A welding robot's arm stands on this support, between a floor plate 560 mm square, whose top is 12 mm above the floor, and a mounting plate 360 mm square, whose underside is 458 mm above the floor, both centred on one vertical axis. Eight M12 bolts come down through the mounting plate at (±150, ±115) and (±115, ±150) mm from that axis, and their nuts need spanner room below it. The arm puts up to 1,550 N m of bending into the support, which may let a tool 1.5 m away sink by no more than 0.2 mm; 300 are needed a year, for dry workshops.

Stiffness decides here, not strength. A round tube is equally stiff whichever way the arm points, and stock tube needs only two square cuts. I take S235, which welds readily to both plates, 273 mm across with an 8 mm wall and 446 mm long, the full distance between the plates.

Its second moment of area is 58.5 × 10⁶ mm⁴. The slope at the top is 1,550,000 × 446 / (210,000 × 58.5 × 10⁶) = 0.000056, or 0.08 mm at 1.5 m. A 168 mm tube with the same wall would give 0.38 mm and fail. The stress is only 3.6 MPa.

The bolts lie 189 mm from the axis and the tube's surface 136.5 mm, which leaves about 42 mm beside each nut for a spanner.

The part in build123d (millimetres):

```python
"""Column. z = 0 is its lower end, on top of the floor plate, 12 above the floor.
PEDESTAL_H runs from the floor to the top of the mounting plate, which is as thick as the floor plate."""

from build123d import *

Z = Vector(0, 0, 1)
PEDESTAL_H = 470
PLATE_T = 12
COLUMN_D = 273
COLUMN_WALL = 8


def disc(d, x=0, y=0):
    return Face(Wire.make_circle(d / 2, Plane((x, y, 0))))


with BuildPart() as part:
    extrude(disc(COLUMN_D) - disc(COLUMN_D - 2 * COLUMN_WALL), PEDESTAL_H - 2 * PLATE_T, dir=Z)

result = part.part
```
